Four identical blocks on a lift platform locate a plastic wafer cassette that an operator sets down by hand, so 160 are needed a year. From the middle of the cassette, its crossbar is 12.7 mm wide (x), 12 mm high and runs along y between side walls whose inner faces are at y = ±86; the play should be 0.5 mm at each face. The platform has M3 threads at x = ±19.35, y = ±66 and ±75, and the blocks must allow a small adjustment across the crossbar. Another block occupies y = 29.5 to 54.5 on each side. A smaller cassette stands on top of these blocks, 8 mm above the platform, so nothing may rise above that level. A full cassette weighs 25 N, and the blocks must not shed or scratch plastic in a clean room.

Plastic rubs on these blocks at every change, so I mill them from acetal, which slides well and needs no coating. At 160 a year a mould is not worth it.

The block is 25 x 30 x 8 mm. Its inner side stands 0.5 mm from the crossbar and its end 0.5 mm from the side wall, so four blocks hold the cassette both ways. The upper 4 mm is a 45 degree lead-in all round: the cassette may come down up to 4 mm off and still find its place. The lower 4 mm stays upright to do the locating. Corners have a 5 mm radius.

Two M3 screws sit in slots that give 1.5 mm each way across the crossbar. Their heads lie in 3.5 mm deep pockets, below the top, so the smaller cassette can stand on what they leave of a 17 x 22 mm flat. Each block then carries about 6 N. An M3 head is up to 3 mm high, so 3 mm pockets would leave no margin: one milled 0.1 mm too shallow would let steel stand 0.1 mm proud, where it can scratch the cassette. At 3.5 mm the heads lie 0.5 mm below the top, with 4.5 mm of acetal under them.

The model, in FreeCAD:

```python
"""Cassette guide.

The origin is the middle of the block's underside, which lies at x = ±19.35, y = ±70.5 from the middle of the cassette.
"""

import FreeCAD as App
import Part
from FreeCAD import Vector

GUIDE, GUIDE_HOLES = (25, 30, 8), 4.5  # a cassette for 150 mm stands on the low guides, and the high ones place it
GUIDE_LEAD = 4
CLEARANCE = {3: 3.4, 4: 4.5, 5: 5.5, 8: 9}
COUNTERBORE = {3: 6.5, 4: 8, 5: 10, 8: 15}

# a grip of 4.5 keeps the 3 mm heads 0.5 below the top of the low guides, where the smaller cassette stands
GUIDE_GRIP = 4.5


def slot(length, width, height, at):
    """A slot along x, with the given length between the centres of its ends."""
    x, r = length / 2, width / 2
    wire = Part.Wire([
        Part.LineSegment(Vector(-x, -r, 0), Vector(x, -r, 0)).toShape(),
        Part.Arc(Vector(x, -r, 0), Vector(x + r, 0, 0), Vector(x, r, 0)).toShape(),
        Part.LineSegment(Vector(x, r, 0), Vector(-x, r, 0)).toShape(),
        Part.Arc(Vector(-x, r, 0), Vector(-x - r, 0, 0), Vector(-x, -r, 0)).toShape(),
    ])
    return Part.Face(wire).extrude(Vector(0, 0, height)).translated(at)


size = GUIDE

guide = Part.makeBox(*size, Vector(-size[0] / 2, -size[1] / 2, 0))
guide = guide.makeFillet(GUIDE_LEAD + 1, [e for e in guide.Edges if e.BoundBox.ZLength > size[2] / 2])
guide = guide.makeChamfer(GUIDE_LEAD, [e for e in guide.Edges if e.CenterOfMass.z > size[2] - 0.01])  # leads the cassette's crossbar in
for width, z in ((CLEARANCE[3], 0), (COUNTERBORE[3], GUIDE_GRIP)):
    for y in (-GUIDE_HOLES, GUIDE_HOLES):
        guide = guide.cut(slot(3, width, size[2], Vector(0, y, z)))

result = guide
Part.show(result)
```
